An M8 bolt clamps a steel drive plate to the front of a square tube in a robot arm's stand. Tightened on the bare tube, it would pull the walls together. We need a part inside the tube that takes the clamping force.

The tube is 25.4 mm square with 3 mm walls. Its front wall has a 14 mm hole and its rear wall a 9 mm hole, on one axis. The plate lies flat on the front wall, and the nut and washer sit behind the tube.

The bolt is tightened to 10 kN. That lets friction hold the 1.0 kN that the drive's peak torque puts on each bolt. The part goes in from the front after the stand is painted, and stays indoors. There are four bolts, so four parts for the year's one machine.

A plain bush around the bolt does the job. It reaches from the inside of the rear wall to the front face: 25.4 − 3 = 22.4 mm. The plate then presses on its end, and the force goes straight to the rear wall and nut.

The outside is 13.8 mm, which slides into the 14 mm hole, and the bore is 9 mm for the M8 bolt. Both outer edges have a 0.5 mm chamfer, so it enters easily either way round.

The chamfered end is the smallest area: π/4 × (12.8² − 9²) = 65 mm². At 10 kN it carries 154 MPa, below the 235 MPa of S235. It is turned from bar and zinc plated, because it goes in after painting.

CAD program (CadQuery, mm):

```python
"""Bolt sleeve."""

import cadquery as cq

LEAD_IN = 0.5
CLEARANCE = {3: 3.4, 4: 4.5, 5: 5.5, 6: 6.6, 8: 9, 10: 11}
TUBE = 25.4
TUBE_WALL = 3
FRAME_BOLT = 8
SLEEVE_D = 13.8
SLEEVE_LENGTH = TUBE - TUBE_WALL

result = (
    cq.Workplane("XY")
    .circle(SLEEVE_D / 2)
    .extrude(SLEEVE_LENGTH)
    .edges("%CIRCLE")
    .chamfer(LEAD_IN)
    .faces(">Z")
    .workplane(origin=(0, 0, 0))
    .hole(CLEARANCE[FRAME_BOLT])
)
```
